Operators fill this pocketed plate by hand with at least 70 ICs of 6 x 12 x 1.4 mm, and a robot's 5 mm vacuum cup then carries them singly into tray pockets that are 0.8 mm larger than the IC. It lies in a fixture's recess, 3 mm deep and open to the front, with corners of 4 mm radius; from the recess's left and rear walls, the front edge is at 99 mm, M3 threads, whose screws earth the plate to the anodised fixture, are at 6.5 mm from the left and 12 and 82 mm from the rear, and a clamp at the right reaches over anything beyond 135 mm and stops it at 136.2 mm. ICs may touch only earthed conductive surfaces, the plate is wiped daily with alcohol and must lift out for exchange, and 60 are needed a year.

The nest has to centre each IC for the tray. Its pockets are therefore 6.2 x 12.2 mm, which leaves ±0.1 mm of play against ±0.4 mm in the tray.

Thirteen by six pockets at 9.3 x 14 mm pitch give 78 in a plate of 136 x 94 x 3 mm. Each is 1.6 mm deep, so an IC lies 0.2 mm below the surface on a 1.4 mm floor.

A round cutter can't leave square corners, so it runs out 0.9 mm sideways at each one; otherwise the IC's corners would catch. A 45° mouth, 0.7 mm wide, guides an IC placed with tweezers.

The plate is milled from 6061-T6 sheet taped to the table, because clamps would stand in the cutter's way. Electroless nickel keeps the pockets conductive, where anodising would insulate them.

Two countersunk M3 screws hold the left end and earth the nest, with their heads flush. A notch in the front edge, 30 x 3 mm, takes a fingertip but gives it no hold, as the nest lies flat on the recess's floor. For exchange, take out the two screws, ease the clamp and slide the nest forward out of the recess; after 5 mm it overhangs the fixture and can be gripped from below.

CAD program (FreeCAD, mm):

```python
"""Nest. The origin is on its underside, below the middle of the pockets: 72 mm from the left end and 47 mm from the rear edge; y points to the rear."""

import math

import FreeCAD as App
import Part
from FreeCAD import Vector

UP = Vector(0, 0, 1)
DOWN = Vector(0, 0, -1)
CLEAR = {2.5: 2.9, 3: 3.4, 4: 4.5, 5: 5.5, 6: 6.6, 8: 9}
CHIP = (6, 12, 1.4)
NEST = dict(ends=(-72, 64), wide=94, wall=3, columns=13, rows=6, pitch=(9.3, 14), pocket=1.6, corner=4)
NEST_NOTCH = dict(wide=30, deep=3)  # for a finger, in the middle of the front edge
NEST_POCKET = tuple(size + 0.2 for size in CHIP[:2])  # centres the IC for the tray's wider pocket
NEST_RELIEF, NEST_MOUTH = 1.8, dict(wider=0.7, slope=45, corner=0.8)  # the pockets' corners are relieved and their mouths lead the IC in
NEST_SCREWS = [(-65.5, -35), (-65.5, 35)]


def about(half, middle=0):
    return middle - half, middle + half


def oblong(u, v, radius, z=0):
    """A wire round a rectangle with rounded corners, at height z."""
    arcs = [
        Part.makeCircle(radius, Vector(u[1] - radius, v[1] - radius, z), UP, 0, 90),
        Part.makeCircle(radius, Vector(u[0] + radius, v[1] - radius, z), UP, 90, 180),
        Part.makeCircle(radius, Vector(u[0] + radius, v[0] + radius, z), UP, 180, 270),
        Part.makeCircle(radius, Vector(u[1] - radius, v[0] + radius, z), UP, 270, 360),
    ]
    edges = []
    for arc, following in zip(arcs, arcs[1:] + arcs[:1]):
        edges += [arc, Part.makeLine(arc.Vertexes[-1].Point, following.Vertexes[0].Point)]
    return Part.Wire(edges)


def countersunk(spots, way, d, depth):
    """The cutters for countersunk screws."""
    cutters = []
    for spot in spots:
        cutters.append(Part.makeCylinder(CLEAR[d] / 2, depth, spot, way))
        cutters.append(Part.makeCone(1.12 * d, d / 2, 0.62 * d, spot, way))
    return cutters


def matrix(array):
    """The middles of the pockets about the origin, by column and row."""
    columns, rows, pitch = array["columns"], array["rows"], array["pitch"]
    return {(c, r): ((c - (columns - 1) / 2) * pitch[0], (r - (rows - 1) / 2) * pitch[1])
            for c in range(columns) for r in range(rows)}


NEST_LEAD_IN = NEST_MOUTH["wider"] / math.tan(math.radians(NEST_MOUTH["slope"]))


def nest_pocket_outline():
    """The cutter runs out sideways at each corner, so that a square-cornered IC lies anywhere in the pocket."""
    x, y = NEST_POCKET[0] / 2, NEST_POCKET[1] / 2
    r = NEST_RELIEF / 2
    inner = y - NEST_RELIEF
    return Part.Wire([
        Part.makeLine(Vector(-x, y, 0), Vector(x, y, 0)),
        Part.Arc(Vector(x, y, 0), Vector(x + r, y - r, 0), Vector(x, inner, 0)).toShape(),
        Part.makeLine(Vector(x, inner, 0), Vector(x, -inner, 0)),
        Part.Arc(Vector(x, -inner, 0), Vector(x + r, r - y, 0), Vector(x, -y, 0)).toShape(),
        Part.makeLine(Vector(x, -y, 0), Vector(-x, -y, 0)),
        Part.Arc(Vector(-x, -y, 0), Vector(-x - r, r - y, 0), Vector(-x, -inner, 0)).toShape(),
        Part.makeLine(Vector(-x, -inner, 0), Vector(-x, inner, 0)),
        Part.Arc(Vector(-x, inner, 0), Vector(-x - r, y - r, 0), Vector(-x, y, 0)).toShape(),
    ])


n, m = NEST, NEST_MOUTH
mouth = Part.makeLoft([
    oblong(*[about(size / 2) for size in NEST_POCKET], m["corner"], -NEST_LEAD_IN),
    oblong(*[about(size / 2 + m["wider"]) for size in NEST_POCKET], m["corner"] + m["wider"]),
], True, True)
pocket = mouth.fuse(Part.Face(nest_pocket_outline()).extrude(DOWN * n["pocket"])).removeSplitter()

nest = Part.Face(oblong(n["ends"], about(n["wide"] / 2), n["corner"])).extrude(UP * n["wall"])
notch = oblong(about(NEST_NOTCH["wide"] / 2, sum(n["ends"]) / 2), (-n["wide"], NEST_NOTCH["deep"] - n["wide"] / 2), n["corner"])
nest = nest.cut(Part.Face(notch).extrude(UP * n["wall"]))
nest = nest.cut(countersunk([Vector(u, v, n["wall"]) for u, v in NEST_SCREWS], DOWN, 3, n["wall"])).removeSplitter()
nest = nest.cut([pocket.translated(Vector(x, y, n["wall"])) for x, y in matrix(n).values()])

result = nest
Part.show(result)
```
